We need the piece that sets each rear castor of a 52 kg indoor robot at its right height. The castor's top lies 82 mm above the floor. The underside of the steel base plate lies 102 mm above it. The castor has a 60 × 60 mm top plate, only 2 mm thick, with 6.4 mm holes on a 48 × 48 mm square. The base plate is 8 mm thick and has M6 threads on the same square, in line with them. If the robot rocks back, one castor carries 255 N, with its wheel standing up to 22 mm from the swivel axis in any direction. The joint must not rock or settle. Ten are needed a year.

The gap is 102 − 82 = 20 mm, so the thickness is settled. What remains is how to fill it. Four loose tubes would bear only round the holes and leave the thin castor plate free to flex between them. A solid 60 × 60 block backs the whole plate, and it is one piece to hold up during assembly instead of four.

I saw it from 20 mm aluminium flat bar and drill it. There is nothing to mill if the bar's own faces are the seats. At 255 N the pressure on them averages under 0.1 MPa, so strength does not choose the material; easy sawing and low weight do.

Four 6.6 mm through holes let M6 screws pass from below the castor into the base plate. A 30 mm screw spans 2 mm of castor plate and 20 mm of block, and fills the 8 mm thread.

The part in CadQuery (millimetres):

```python
"""Castor block. Its underside lies on z = 0, which is the castor's top, 82 mm above the floor."""

import cadquery as cq

CLEAR = {2.2: 2.6, 2.9: 3.4, 3: 3.4, 4: 4.5, 5: 5.5, 6: 6.6}  # clearance holes, ISO 273
CASTOR_H = 82  # total height, floor to plate top
CASTOR_PL = 60  # plate length
CASTOR_PW = 60  # plate width
CASTOR_HX = 48  # bolt holes apart, along the plate's length
CASTOR_HY = 48  # bolt holes apart, along its width
BASE_Z = 102
CASTOR_BLOCK_T = BASE_Z - CASTOR_H  # from the castor's top to the underside of the base plate


def make_castor_block():
    return (
        cq.Workplane("XY")
        .rect(CASTOR_PL, CASTOR_PW)
        .rarray(CASTOR_HX, CASTOR_HY, 2, 2)
        .circle(CLEAR[6] / 2)
        .extrude(CASTOR_BLOCK_T)
    )


result = make_castor_block()
```
